Needed: a seal for the rear cover of a robot's elbow, which holds a motor and plugs. Positions are (across, up) from the forearm's roll axis.
- Cover outline: a 146 mm disc about the axis, joined to a plate 120 mm wide that rises to 117, with 10 mm corners.
- Housing rim: about 6 mm wide along that outline, with 12 mm bosses round the screws.
- M4 screws, in blind threads in the housing: on a 66.5 mm radius at 0°, 180°, 235° and 305°, and at (±50, 107).
- Gap when the cover is tight: 0.8 mm.
- Coolant splash and some grease; the cover comes off for service.
- 300 a year.

Grease and coolant point to NBR. I laser-cut the gasket from 1 mm sheet, which the 0.8 mm gap squeezes by a fifth. At 300 a year a cutting die isn't needed.

The gasket is a 6 mm band that follows the cover's outline and lies on the housing's rim. The screws stand at the band's inner edge or just inside it, so a plain band would have nothing to hang on while the cover is fitted. I add a lug of 5.5 mm radius round each 4.5 mm hole. The lugs stay on the 12 mm bosses and inside the outline.

The band runs outside every screw. Its narrowest place is beside the four lower screws: 73 − 66.5 − 2.25 = 4.25 mm. Water can still creep under a screw's head and through the cover's hole. The threads are blind, so from there it could only go on between the cover and the boss, where the lug seals all round the hole. That is the seal's narrowest place: 5.5 − 2.25 = 3.25 mm.

The model, in CadQuery:

```python
"""Elbow gasket."""

import math
import cadquery as cq

ELBOW_OFFSET = 140
CLEAR = {3: 3.4, 4: 4.5, 5: 5.5, 6: 6.6, 8: 9, 10: 11, 12: 13.5}
GASKET_T = 1
ELBOW_R = 73
CASE_TOP = 258
CASE_W = 120
CASE_EDGE = 10
ELBOW_WALL = 6
REAR_SCREW_R = 66.5
REAR_TOP_SCREW = (50, 107)
GASKET_LUG = 5.5


def polar(radius, angle):
    return radius * math.cos(math.radians(angle)), radius * math.sin(math.radians(angle))


REAR_HOLES = [*[polar(REAR_SCREW_R, a) for a in (0, 180, 235, 305)], *[(side * REAR_TOP_SCREW[0], REAR_TOP_SCREW[1]) for side in (-1, 1)]]


def elbow_cover_outline(inset=0):
    height = CASE_TOP - ELBOW_OFFSET - 1 - inset
    disc = cq.Workplane("XY").circle(ELBOW_R - inset).extrude(GASKET_T)
    return (
        cq.Workplane("XY")
        .center(0, height / 2)
        .rect(CASE_W - 2 * inset, height)
        .extrude(GASKET_T)
        .edges("|Z")
        .fillet(CASE_EDGE)
        .union(disc)
    )


outside = elbow_cover_outline()
inside = elbow_cover_outline(ELBOW_WALL)
screws = REAR_HOLES
size = 4

lugs = cq.Workplane("XY").pushPoints(screws).circle(GASKET_LUG).extrude(GASKET_T)
holes = cq.Workplane("XY").pushPoints(screws).circle(CLEAR[size] / 2).extrude(GASKET_T)

result = outside.cut(inside).union(lugs).cut(holes)
```
